A robot vacuum's brush roller is driven at one end. This is the bearing at the other. Distances along the axis are from the roller's end face.

- The roller ends in a nylon pin, 4 mm across and 5.8 mm long, that turns at 1,250 rpm.
- The housing's end wall lies at 2.2 to 4 mm. It has a slot 10.2 mm wide with a round top, open downward.
- A removable guard closes the slot from below, 12 mm under the axis.
- The chassis begins at 8.5 mm.
- A caught rug puts 4 N on the bearing.
- Hair and dust must stay out of the bore as far as possible, and there is no grease.
- The owner lifts roller and bearing out together, without tools, and pulls the bearing off to clear hair.

Acetal runs dry on a nylon pin. The pin slides at π × 4 × 1,250 / 60 = 260 mm/s, and 4 N on 4 × 4.7 mm, the length between the bore's lead-in and the 0.4 mm chamfer on the pin's tip, is 0.21 MPa. The product, 0.06 MPa m/s, is a little over half of what dry acetal usually stands.

The bore is 4.2 mm wide and closed at its outer end, so dust can come in from the roller's side only. There a flange 14 mm across covers the slot and keeps the cap from slipping out through the wall.

Behind the flange a neck 9.9 mm wide slides up into the 10.2 mm slot. Its flat sides stop the cap from turning with the pin. Flange and neck reach down to 0.1 mm above the guard, which holds the bearing at its height; with the guard off, it drops out with the roller.

The cap ends 7.6 mm from the roller, 0.9 mm short of the chassis. The mould parts at the flange.

CAD program (build123d, mm):

```python
"""Idle cap. Drawn along z from the roller's end; it stands on the guard."""

import math
from build123d import *

DRAFT = 1.0
LEAD_IN = 0.3
ROLLER_R = 19
DECK_BOTTOM = 7


def oblong(x0, x1, y0, y1, r=0):
    return outline([(x0, y0), (x1, y0), (x1, y1), (x0, y1)], r)


def outline(points, r=0):
    """A polygon, with one corner radius or one for each corner."""
    with BuildSketch() as sketch:
        turning = sum(a[0] * b[1] - a[1] * b[0] for a, b in zip(points, [*points[1:], points[0]]))
        Polygon(*(points if turning > 0 else points[::-1]), align=None)
        radii = r if isinstance(r, tuple) else (r,) * len(points)
        for radius in sorted(set(radii) - {0}):
            fillet([sketch.vertices().sort_by_distance((*p, 0))[0] for p, q in zip(points, radii) if q == radius], radius)
    return sketch.face()


def disc(d, at=(0, 0)):
    return Face(Wire.make_circle(d / 2, Plane((*at, 0))))


def prism(sketch, z0, z1, draft=DRAFT, plane=Plane.XY):
    """The sketch at z0, extruded to z1 and narrowing by its draft."""
    rise = Vector(0, 0, abs(z1 - z0))
    solid = Solid.extrude_taper(sketch, rise, draft) if draft else Solid.extrude(sketch, rise)
    return solid.mirror(Plane.XY).moved(plane.location * Pos(0, 0, z0)) if z1 < z0 else solid.moved(plane.location * Pos(0, 0, z0))


def spun(profile, at=(0, 0), r=0):
    """A profile (radius, height) revolved about an upright axis."""
    return Solid.revolve(Plane.XZ * outline(profile, r), 360, Axis.Z).moved(Pos(*at))


def cone(d, z0, z1, at=(0, 0), draft=DRAFT):
    return spun([(0, z0), (d / 2, z0), (d / 2 - abs(z1 - z0) * math.tan(math.radians(draft)), z1), (0, z1)], at)


def pad(sketches, z0, z1, draft=DRAFT, plane=Plane.XY, mode=Mode.ADD):
    add([prism(s, z0, z1, draft, plane) for s in (sketches if isinstance(sketches, list) else [sketches])], mode=mode)


def turn(profile, points=((0, 0),), r=0, mode=Mode.ADD):
    add([spun(profile, at, r) for at in points], mode=mode)


def bores(points, d, mouth, end, draft=0):
    """Holes with a lead-in at the mouth."""
    way, less = math.copysign(LEAD_IN, end - mouth), abs(end - mouth) * math.tan(math.radians(draft))
    turn([(0, mouth), (d / 2 + LEAD_IN, mouth), (d / 2, mouth + way), (d / 2 - less, end), (0, end)], points, mode=Mode.SUBTRACT)


drop = ROLLER_R - DECK_BOTTOM - 0.1
with BuildPart() as cap:
    pad([disc(14), oblong(-7, 7, -drop, 0)], 0.4, 1.65, 0)
    pad([disc(9.9), oblong(-4.95, 4.95, -drop, 0)], 1.65, 4, 0)
    add(cone(7.6, 4, 7.6))
    bores([(0, 0)], 4.2, 0.4, 5.95)

result = cap.part
```
